- Sets the stroke of a hand pump: it is clamped inside a sliding sleeve, and its top strikes a fixed ring.
- Datum: where the clamp bolt's axis leaves the sleeve's outer face; y up along the sleeve, z outward.
- Sleeve: wall 2.4 mm with an upright slot 5 mm wide. The bore's radius grows from 15.6 mm at the bottom to nearly 17 at the top. Ribs in the bore start 7.5 mm either side of the slot's centre.
- Inside the sleeve a fixed tube leaves room back to z −8.6.
- The ring's flat underside covers radii 8 to 15.5 mm about the pump's axis, 18.15 mm behind the datum. Contact is wanted at y 4.7.
- Bolt: M4 x 16, hexagon 7 mm across flats, head 2.8 mm high, entered from inside; it must not turn.
- A pointer outside must be kept from turning, by up to 1 mm of engagement.
- Load: 30 N on top. Steamed at 121 °C; 20,000 a year.

This stop sets the dose, so it should be stiff and keep its shape in steam. Glass-filled PP does both and moulds in one piece.

The block is 13 mm wide, inside the ribs, and 5.8 mm deep, leaving 0.4 mm to the fixed tube. Its flat top leans slightly with the sleeve's taper, so it strikes the ring first along its 13 mm inner edge. The outer face has the bore's smallest radius, 15.6 mm. Higher up, where the bore is wider, it bears next to the slot and not on its corners.

Two keys, 4.92 mm wide, run in the 5 mm slot above and below the bolt. They keep the stop upright and project 0.7 mm past the wall to hold the pointer too.

The hexagon pocket is only 0.09 mm tight on the bolt head, since filled PP bears little strain. Under the head 3 mm of material carries the clamp.

The model, in CadQuery:

```python
"""Inner stop. Origin where the bolt's axis leaves the sleeve's outer face; y up, z outward. It holds the bolt's head, and its top meets the stop ring."""

import math

import cadquery as cq

SLEEVE_R = 18
SLEEVE_WALL = 2.4
SLOT_W = 5
STOP_W, STOP_T, STOP_TOP, KEY_L, KEY_PLAY = 13, 5.8, 4.7, 5.8, 0.04
BOLT_D = 4
BOLT_FLATS = 7
BOLT_HEAD = 2.8


def slot_keys(play=0):
    """The two keys that run in the slot, above and below the bolt."""
    return (
        cq.Sketch()
        .push([(0, (STOP_TOP - KEY_L) / 2)])
        .rect(SLOT_W + 2 * (play - KEY_PLAY), STOP_TOP + KEY_L + 2 * play)
        .reset()
        .vertices()
        .fillet(0.3)
        .reset()
        .rect(SLOT_W + 1, BOLT_D + 1.8 - 2 * play, mode="s")
    )


r, back = SLEEVE_R - SLEEVE_WALL, -SLEEVE_WALL - STOP_T

stop = (
    cq.Workplane("XY", origin=(0, 0, back))
    .center(0, (STOP_TOP - KEY_L) / 2)
    .rect(STOP_W, STOP_TOP + KEY_L)
    .extrude(STOP_T + 1)
)
bore = cq.Workplane("XZ", origin=(0, 0, -SLEEVE_R)).circle(r).extrude(2 * KEY_L, both=True)
keys = (
    cq.Workplane("XY", origin=(0, 0, -SLEEVE_WALL - 1))
    .placeSketch(slot_keys())
    .extrude(SLEEVE_WALL + 1.7)
)
bolt_head = (
    cq.Workplane("XY", origin=(0, 0, back))
    .polygon(6, (BOLT_FLATS - 0.09) / math.cos(math.pi / 6))  # a light fit, since filled PP bears little strain
    .extrude(BOLT_HEAD)
)
bolt = cq.Workplane("XY", origin=(0, 0, back)).circle(BOLT_D / 2 + 0.1).extrude(-back + 1)

result = stop.intersect(bore).union(keys).cut(bolt_head).cut(bolt)
```
